A small video camera must tilt about a level axis that crosses its lens axis at right angles, but its base ends above the platform that carries it. This part fills the gap.

- Platform: its top is 43.5 below the tilt axis, and it is 80 long in the lens's direction and 9.5 thick. A slot 6.8 wide, with 44 between its end centres, runs that way.
- Camera: 60 wide, 100 long, lens axis 34 above its base. Its 1/4-20 socket is 5.5 deep.
- One camera screw, 25.4 long, comes from below through a 1.8 washer. It should stand about 4.5 proud under the camera.
- Camera and riser slide together along the slot for balance.
- A focus bracket stands at the platform's front edge, beginning 35 to one side of the lens axis.
- Ten a year.

The heights give the thickness: 43.5 less 34 leaves 9.5, which is a stock plate of 9.53. The screw agrees with it. From 25.4, take 1.8 for the washer and twice 9.53 for platform and riser, and 4.5 stands proud, safely short of the socket's 5.5.

In plan it is 42 x 76 with rounded corners. The length nearly fills the platform, so the camera is supported well to the front and back of its screw. The width leaves 14 to the focus bracket, so the riser can slide forward past it when a camera needs balancing.

A single 6.8 hole in the middle passes the screw. The slot is in the platform, so riser and camera move as one and are clamped by the same screw.

The piece is laser-cut from 6061 plate. Its flat faces need no machining, since they only have to be parallel.

The model, in FreeCAD:

```python
"""Camera riser. Its underside is z = 0, 43.5 below the tilt axis; y runs along the lens."""

import FreeCAD as App
import Part
from FreeCAD import Vector

T3_8 = 9.53
CRADLE_W = 80

riser = Part.makeBox(42, CRADLE_W - 4, T3_8, Vector(-42 / 2, -(CRADLE_W - 4) / 2, 0))
corners = [e for e in riser.Edges if e.BoundBox.ZLength > T3_8 / 2]
riser = riser.makeFillet(3, corners)

hole = Part.makeCylinder(6.8 / 2, T3_8 + 2, Vector(0, 0, -1))
result = riser.cut(hole)
Part.show(result)
```
